- Closes the top of a benchtop heat sealer. It is fitted last and comes off first for service.
- Datum: x from the machine's middle, y back from the bezel's rear edge, z from the bench. Top face at z = 310, sides flush at x = ±89.
- Front wall, y = -12 to -10.5, inside the bezel: two slots 16 x 2 mm at x = ±62, z = 309.5. No tool reaches this place.
- Side panels: upper edges at z = 291.35. Inset lips, outer faces at x = ±87.5, rise to z = 299.35 and need holding from outside.
- Rear panel: outer face at y = 326, M3 threads at x = ±50, z = 301. It is earthed, and must earth the cover through these screws, for there is mains wiring inside.
- A plastic brow stands on the front 38 mm and is screwed on from below at x = ±45, y = 19.
- Liquid on top must not run in.
- Mass 0.7 kg at most; wiped with alcohol.
- Yearly quantity: 1,500.

Since no tool reaches the front, the cover hooks in there and is screwed only at the rear. I fold it from 1 mm DC01 steel and powder coat it. It weighs about 0.57 kg; 2 mm sheet would go well past the 0.7 kg limit.

- **Front:** two tabs, 15 mm wide, run 14 mm forward under the bezel and end 2 mm beyond the front wall. Each has 0.5 mm of play all round in its slot. The cover is set down behind the bezel and pushed forward.
- **Sides:** skirts of 18.35 mm overlap the side panels' lips by 7.7 mm, with 0.5 mm between the faces. They hold the panels' upper edges, and the visible seam is 0.3 mm.
- **Rear:** a flange of the same depth takes two M3 screws. A toothed washer under each head bites through the powder coat and earths the cover. As folded, the flange stops 2 mm short of each skirt, so the three folds do not collide.
- **Top:** the brow covers the two holes for its screws. But at each rear corner the folds leave a notch 1 mm wide and 3 mm long in the top, with the 2 mm slit between flange and skirt below it, and liquid would run in there. So before the cover is coated, notch and slit are welded shut with filler over a copper backing, down the full 18.35 mm, and dressed flush inside and out.

The part in FreeCAD (millimetres):

```python
"""Top cover. x and y are the machine's; z = 0 is the cover's top face, 310 mm above the bench."""

import FreeCAD as App
import Part
from FreeCAD import Vector

SKIN = 1
GAP = 0.3
CLEARANCE = {2.9: 3.4, 3: 3.4}
WIDTH, DEPTH, SEAM_Z, TOP_Z = 178, 327, 291.5, 310
TAB_X, TAB_W = 62, 15  # tabs of the top cover
BROW_DEPTH = 38
WALL_Y = -12
SIDES = (-1, 1)


def block(xs, ys, zs):
    """A box between two limits on each axis."""
    size = [abs(b - a) for a, b in (xs, ys, zs)]
    return Part.makeBox(*size, Vector(min(xs), min(ys), min(zs)))


def folded(normal, points, thick, start, end):
    """Sheet with square bends to the left: points follow one face, the metal lies to their left, and it runs from start to end along the normal."""
    path = [Vector(*point) for point in points]
    ways = [(b - a).normalize() for a, b in zip(path, path[1:])]
    setback = 2 * thick  # outer radius of the bends
    skins = []
    for skin in (0, thick):
        edges = []
        last = path[0] + normal.cross(ways[0]) * skin
        for corner, a, b in zip(path[1:], ways, ways[1:]):
            bend_start = corner - a * setback + normal.cross(a) * skin
            bend_end = corner + b * setback + normal.cross(b) * skin
            centre = corner + (b - a) * setback
            middle = centre + (a - b).normalize() * (setback - skin)
            edges.append(Part.LineSegment(last, bend_start).toShape())
            edges.append(Part.Arc(bend_start, middle, bend_end).toShape())
            last = bend_end
        edges.append(Part.LineSegment(last, path[-1] + normal.cross(ways[-1]) * skin).toShape())
        skins.append(edges)
    first, last = [Part.LineSegment(path[k], path[k] + normal.cross(ways[k]) * thick).toShape() for k in (0, -1)]
    outer, inner = skins
    profile = Part.Face(Part.Wire(outer + [last] + inner[::-1] + [first]))
    profile.translate(normal * start)
    return profile.extrude(normal * (end - start))


ALONG_X, ALONG_Y = Vector(1, 0, 0), Vector(0, 1, 0)

half, drop = WIDTH / 2, SEAM_Z - TOP_Z + GAP / 2

cover = folded(ALONG_Y, [(-half, 0, drop), (-half, 0, 0), (half, 0, 0), (half, 0, drop)], SKIN, GAP, DEPTH)
cover = cover.cut(block((2 * SKIN - half, half - 2 * SKIN), (DEPTH - 3 * SKIN, DEPTH), (-SKIN, 0)))
# The rear flange is drawn as welded: its last 1 mm at each end is weld metal, and so are the strips from there to the skirts, which they enter by 0.25
rear = folded(ALONG_X, [(0, DEPTH, drop), (0, DEPTH, 0), (0, DEPTH / 2, 0)], SKIN, 2 * SKIN - half, half - 2 * SKIN)
welds = [block((s * (half - 2 * SKIN), s * (half - 0.75 * SKIN)), (DEPTH - SKIN, DEPTH), (drop, -0.75 * SKIN)) for s in SIDES]
tabs = [block((s * TAB_X - TAB_W / 2, s * TAB_X + TAB_W / 2), (WALL_Y - 2, GAP), (-SKIN, 0)) for s in SIDES]
cover = cover.fuse([rear] + welds + tabs).removeSplitter()

for s in SIDES:
    # Cover screw
    cover = cover.cut(Part.makeCylinder(CLEARANCE[3] / 2, 10, Vector(s * 50, DEPTH, -9), Vector(0, -1, 0)))
    # Brow screw
    cover = cover.cut(Part.makeCylinder(CLEARANCE[2.9] / 2, 13.5, Vector(s * 45, BROW_DEPTH / 2, -SKIN)))

result = cover
Part.show(result)
```
